Design the wheel body that joins a rubber tyre to a gearmotor's plastic shaft on a small indoor robot. Distances run from the wheel's middle plane, inboard negative. The shaft is 5.4 mm across with two flats 3.7 mm apart; it ends at −3.5 mm, and a 7.2 mm collar stops the flats at −11.7 mm. Around it, the robot's wall has a 12.5 mm hole, and screw heads reach to −8.6 mm at 20 to 25 mm radius. The tyre is 15 mm wide; its beads are 12.2 mm apart over their outer faces with a 50.4 mm bore, its lips have a 53 mm bore, and both should be stretched about 2%. The wheel carries 2.3 N down and as much sideways, and 0.13 N·m at motor stall. A buyer must be able to fit it by hand, without tools, and pull it off again. Yearly need: 40,000.

Fitting by hand without tools points to a press fit, and polypropylene is tough enough to be stretched by one. The part is injection moulded.

The socket is 8 mm deep and 3.6 mm across its flats, so it grips by 0.1 mm. The flats have no draft and hold over the whole depth behind a 0.5 mm lead-in. The arcs only centre the shaft and have 0.5° of draft. At 0.13 N·m the flats bear about 7 MPa. The grip will relax as the plastic creeps.

The 10 mm hub ends at −11.5 mm, 0.2 mm short of the collar and 1.25 mm clear of the hole's edge.

The tyre seat is 51.4 mm across between 54 mm flanges, which gives the 2% stretch. Two slides form this groove. The flanges end at −7.5 mm, 1.1 mm outboard of the screw heads.

The web is 1.1 mm thick. Eight oval dimples and eight thin ribs stiffen the web.

The part in CadQuery (millimetres):

```python
"""Rim."""

import math
import cadquery as cq

TRACK = 112
SHEET = 1.5
FRAME_W = 90
WALL_IN = FRAME_W / 2 - SHEET
TYRE_W = 15
RIM_D = 54
RIM_WALL = 1.1
FLANGE_T = 1.4
LEDGE_R, LEDGE_DEPTH = 25.8, 0.4  # the step in each flange's face
SEAT_R = 25.7  # under the tyre
DRAFT = 1
WEB_EDGE_Z, WEB_HUB_Z = 3, 3.8
CAP_D, CAP_Z = 14, 5.3
CAP_RING_D, CAP_RING_H = 7.5, 0.3
CAP_DIMPLE_D = 3
STEP_LEAN = 0.4  # of the cap's steps
RIM_BLEND = 0.5
RIB_W, RIB_H = 0.8, 1.6  # behind the web, between the dimples
HUB_D = 10
DIMPLES = 8
DIMPLE_AT = 15.5
DIMPLE_L, DIMPLE_W, DIMPLE_DEPTH = 12, 9, 3
DIMPLE_WALL = 0.9
DIMPLE_SHAPE = [(0, 1), (0.55, 0.82), (1, 0.4)]  # shares of its depth and of its mouth
SOCKET_DEPTH, SOCKET_TIGHT = 8, 0.1  # tight across the flats over its whole depth; the arcs only centre it, so that it goes on by hand
SOCKET_DRAFT = 0.5  # of the arcs, which have the shaft's size at half depth
SOCKET_CORE_D = 3  # beyond the shaft's stop
LEAD_IN = 0.5
SHAFT_D, SHAFT_FLATS, SHAFT_OUT = 5.4, 3.7, 9
SIDES = (1, -1)  # outboard, inboard


def slope(degrees):
    return math.tan(math.radians(degrees))


def corners_near(*points):
    nearest = [cq.selectors.NearestToPointSelector((*p, 0)) for p in points]
    return sum(nearest[1:], nearest[0])


def flatted(d, flats, z):
    """A round with two flats, which face y."""
    x, y = math.sqrt(d**2 - flats**2) / 2, flats / 2
    return (
        cq.Workplane("XY", origin=(0, 0, z))
        .moveTo(-x, -y)
        .lineTo(x, -y)
        .threePointArc((d / 2, 0), (x, y))
        .lineTo(-x, y)
        .threePointArc((-d / 2, 0), (-x, -y))
        .close()
        .val()
    )


def around(part, start=0):
    """The part, once for each dimple, turned about the axle."""
    shape = part.val()
    return cq.Workplane("XY").newObject(
        [shape.rotate(cq.Vector(0, 0, 0), cq.Vector(0, 0, 1), start + i * 360 / DIMPLES) for i in range(DIMPLES)]
    )


BARREL_R = SEAT_R - RIM_WALL
WEB_SLOPE = (WEB_HUB_Z - WEB_EDGE_Z) / (BARREL_R - CAP_D / 2)
SOCKET_END_Z = WALL_IN + SHAFT_OUT - TRACK / 2
HUB_END_Z = SOCKET_END_Z - SOCKET_DEPTH


def web_height(radius):
    return WEB_HUB_Z - (radius - CAP_D / 2) * WEB_SLOPE


def dimple(grow, lift):
    """An oval bowl in the rim's web; grown by a wall it is the bulge behind it."""
    mouth = cq.Plane(origin=(DIMPLE_AT, 0, web_height(DIMPLE_AT) + lift), xDir=(1, 0, -WEB_SLOPE), normal=(WEB_SLOPE, 0, 1))
    length, width, depth = DIMPLE_L + 2 * grow, DIMPLE_W + 2 * grow, DIMPLE_DEPTH + grow + lift
    ovals = [
        cq.Workplane(mouth).workplane(offset=-down * depth).ellipse(size * length / 2, size * width / 2).val()
        for down, size in DIMPLE_SHAPE
    ]
    return cq.Workplane(obj=cq.Solid.makeLoft(ovals))


def rim_section():
    """The rim's section in radius and z: hub, dished web, flanged barrel and cap."""
    side, lean = TYRE_W / 2, slope(DRAFT)
    back, ring_z, ledge = WEB_EDGE_Z - RIM_WALL, CAP_Z + CAP_RING_H, side - LEDGE_DEPTH
    hub_root = (HUB_D / 2 + (web_height(HUB_D / 2) - HUB_END_Z) * lean, web_height(HUB_D / 2) - RIM_WALL)
    lip = [(LEDGE_R - STEP_LEAN, ledge), (LEDGE_R, side), (RIM_D / 2, side), (RIM_D / 2, side - FLANGE_T), (SEAT_R, side - FLANGE_T)]
    outline = [
        (0, HUB_END_Z), (HUB_D / 2, HUB_END_Z), hub_root, (BARREL_R, back), (BARREL_R + (ledge + back) * lean, -ledge),
        *[(r, -z) for r, z in lip], *reversed(lip),
        (BARREL_R + (ledge - WEB_EDGE_Z) * lean, ledge), (BARREL_R, WEB_EDGE_Z), (CAP_D / 2, WEB_HUB_Z), (CAP_D / 2 - STEP_LEAN, CAP_Z),
        (CAP_RING_D / 2, CAP_Z), (CAP_RING_D / 2 - STEP_LEAN, ring_z), (CAP_DIMPLE_D / 2, ring_z), (CAP_DIMPLE_D / 2 - STEP_LEAN, CAP_Z), (0, CAP_Z),
    ]
    bead_seat = [(r, s * z) for r, z in [*lip[-2:], (BARREL_R, ledge)] for s in SIDES]
    return (
        cq.Sketch()
        .polygon([*outline, outline[0]])
        .vertices(corners_near((BARREL_R, WEB_EDGE_Z)))
        .fillet(RIM_WALL)
        .reset()
        .vertices(corners_near(hub_root, (BARREL_R, back), (HUB_D / 2, HUB_END_Z), (CAP_D / 2, WEB_HUB_Z), (CAP_D / 2 - STEP_LEAN, CAP_Z), *bead_seat))
        .fillet(RIM_BLEND)
        .reset()
    )


def web_rib():
    inner, outer = HUB_D / 2 - RIM_BLEND, BARREL_R + RIM_BLEND
    return (
        cq.Workplane("XZ")
        .polyline([(r, web_height(r) - drop) for r, drop in ((inner, RIM_WALL + RIB_H), (outer, RIM_WALL + RIB_H), (outer, RIM_WALL / 2), (inner, RIM_WALL / 2))])
        .close()
        .extrude(RIB_W / 2, both=True)
    )


rim = (
    cq.Workplane("XZ")
    .placeSketch(rim_section())
    .revolve(360, (0, 0, 0), (0, 1, 0))
    .union(around(web_rib(), 180 / DIMPLES))
    .union(around(dimple(DIMPLE_WALL, -RIM_WALL / 2)))
    .cut(around(dimple(0, STEP_LEAN)))
)

# Socket for the TT gearmotor's shaft, 5.4 with flats 3.7 apart: a press fit on flats without draft, behind a lead-in
sections = []
for z, flare in ((HUB_END_Z, 2 * LEAD_IN), (HUB_END_Z + LEAD_IN, 0), (SOCKET_END_Z, 0)):
    taper = 2 * (HUB_END_Z + SOCKET_DEPTH / 2 - z) * slope(SOCKET_DRAFT)
    sections.append(flatted(SHAFT_D + taper + flare, SHAFT_FLATS - SOCKET_TIGHT + flare, z))
rim = rim.cut(cq.Workplane(obj=cq.Solid.makeLoft(sections, True)))

core_l = CAP_Z - RIM_WALL - SOCKET_END_Z
core = cq.Solid.makeCone(SOCKET_CORE_D / 2, SOCKET_CORE_D / 2 - core_l * slope(DRAFT), core_l, cq.Vector(0, 0, SOCKET_END_Z))
rim = rim.cut(cq.Workplane(obj=core))

result = rim
```
